A servo motor's holding brake needs its moving plate. Six springs push it against a friction disc; a magnet pulls it back by 0.12 mm.

All radii are from the shaft's axis. The magnet's poles cover 8 to 14.3 mm and 20.4 to 24.8 mm; lifting takes 0.29 mWb. The springs press with 158 N in all at radius 11.15. The disc rubs between 17 and 20 mm. Three fixed round spacers, 4.4 mm across, at radius 22.7 and 90, 210 and 330°, guide the plate and stop it turning. At 30, 150 and 270° on the same radius stand screw heads, 4.5 mm across. At 300° a connector 5.4 mm wide fills radius 21.1 to 24.9. The shaft is up to 15.03 mm, and the housing's bore 51.7 mm.

The lining's friction is 0.4. The plate must stay flat and not rust. 100,000 a year.

It has to carry flux, rub and slide, all in one flat plate. Mild steel S235 is stamped to shape, ground on both faces for the 0.12 mm gap, and nickel plated.

The flux decides the thickness. At 2.8 mm, the ring at radius 14.3 has 2π x 14.3 x 2.8 = 252 mm², so 0.29 mWb gives 1.15 T.

The plate is 50 mm across with a 16 mm bore, so it covers both poles. Every cut-out opens to the rim and ends at radius 20.1 or further out, which leaves the rubbing face whole.

The slots for the spacers are 4.52 mm wide. With 0.12 mm of play the plate slides freely and turns no more than 0.3°. Friction on its face is 158 x 0.4 x 0.0185 = 1.2 N m, or 17 N on each spacer. The screw heads get 0.35 mm and the connector 0.5 mm a side.

CAD program (build123d, mm):

```python
"""Brake armature."""

import math
from build123d import *

BRAKE_D = 50
YOKE_BORE = 16
GROOVE_OUT = 20.4
ARMATURE_T = 2.8
BRAKE_SCREW_R = 22.7
BRAKE_SCREW_ANGLES = (30, 150, 270)
BRAKE_HEAD_NOTCH = 5.2
PLATE_SCREW_ANGLES = (90, 210, 330)
SPACER_D = 4.4
SPACER_PLAY = 0.12
BRAKE_SOCKET_ANGLE = 300
SOCKET_NOTCH = 6.4


def polar(radius, degrees):
    return radius * math.cos(math.radians(degrees)), radius * math.sin(math.radians(degrees))


def brake_notches():
    """The notches for the three screw heads and for the connector."""
    with BuildSketch() as notches:
        for angle in BRAKE_SCREW_ANGLES:
            with Locations(polar(BRAKE_SCREW_R + 2, angle)):
                SlotCenterToCenter(4, BRAKE_HEAD_NOTCH, rotation=angle)
        with Locations(polar(GROOVE_OUT + 4, BRAKE_SOCKET_ANGLE)):
            RectangleRounded(8, SOCKET_NOTCH, 1.2, rotation=BRAKE_SOCKET_ANGLE)
    return notches.sketch


with BuildPart() as armature:
    with BuildSketch():
        Circle(BRAKE_D / 2)
        Circle(YOKE_BORE / 2, mode=Mode.SUBTRACT)
        for angle in PLATE_SCREW_ANGLES:  # it slides on the spacers, which take its torque
            with Locations(polar(BRAKE_SCREW_R + 2, angle)):
                SlotCenterToCenter(4, SPACER_D + SPACER_PLAY, rotation=angle, mode=Mode.SUBTRACT)
        add(brake_notches(), mode=Mode.SUBTRACT)
    extrude(amount=ARMATURE_T)

result = armature.part
```
